When a nurse squeezes the lever on a syringe pump's head, this rod carries the turn to a half nut deep in the case and lifts it off the lead screw. Distances run from the head's syringe-side face, positive toward the hand.

- **Half nut:** square hole, 5.05 mm at its middle (-187.4), widening to its ends at -196.2 and -178.4. The nut needs 450 N mm. Its teeth sit 19 mm from the rod's axis in a thread 1.1 mm deep.
- **Drive tube:** 10 mm bore from -178 to 8.5, shared with a thin flat cable.
- **Crank:** square hole of 4.96 mm from 10.5 to 15.5. The head's rear shell stops the crank from moving outward.
- **Lever:** square hole of 5.05 mm from 21.1 to 28, closed by a 3 mm wall with a 3.4 mm hole.

The lever swings 21 degrees. Neither rod nor lever may pull out of the head. We need 10,000 a year.

All three hubs have square holes, so 5 mm square bar drives them without keys or flats. Stainless 303 drills and taps easily and needs no coating. The bar is sawn to 220.9 mm, then drilled.

Over its corners the rod measures 7.1 mm, so it turns freely in the 10 mm tube with the cable beside it. Twist is the thing to check over such a length: 450 x 208 / (75,000 x 88) = 0.014 rad, or 0.8 degrees. The nut still gets about 20 of the 21 degrees, less the play in the holes, and swings about 6 mm, where the thread is 1.1 mm deep.

The inner end goes 5.5 mm past the middle of the nut's hole, so it passes right through the tightest part.

The outer end is flush with the bottom of the lever's hole and has an M3 thread for a screw that holds the lever. A 2 mm cross hole just behind the crank takes a spring pin. If someone pulls the lever, the pin meets the crank, and the rod stays in.

CAD program (CadQuery, mm):

```python
"""Release rod. z = 0 is its inner end, 192.9 mm inward of the head's syringe-side face; z runs toward the hand."""

import cadquery as cq

HEAD_X = 136
HEAD_OUT = 106
RIGHT_X = 78
CARRIAGE_L = 29.4
CARRIAGE_X = RIGHT_X - HEAD_OUT - CARRIAGE_L
SQUARE = 5
HEAD_T = 25
LINK_W = 10

RELEASE_X, RELEASE_TAP = CARRIAGE_X + 0.5, 7
RELEASE_L, RELEASE_PIN = HEAD_X + HEAD_T + 3 - RELEASE_X, HEAD_X + LINK_W - 0.5 - RELEASE_X

rod = (
    cq.Workplane("XY")
    .box(SQUARE, SQUARE, RELEASE_L, centered=(True, True, False))
    .faces(">Z")
    .workplane(origin=(0, 0, RELEASE_L))
    .cboreHole(2.5, 3, RELEASE_TAP, depth=RELEASE_TAP + 2)  # M3
)
# a pin behind the crank keeps rod and lever in the head
pin = cq.Workplane("XZ", origin=(0, 0, RELEASE_PIN)).circle(1).extrude(SQUARE, both=True)

result = rod.cut(pin)
```
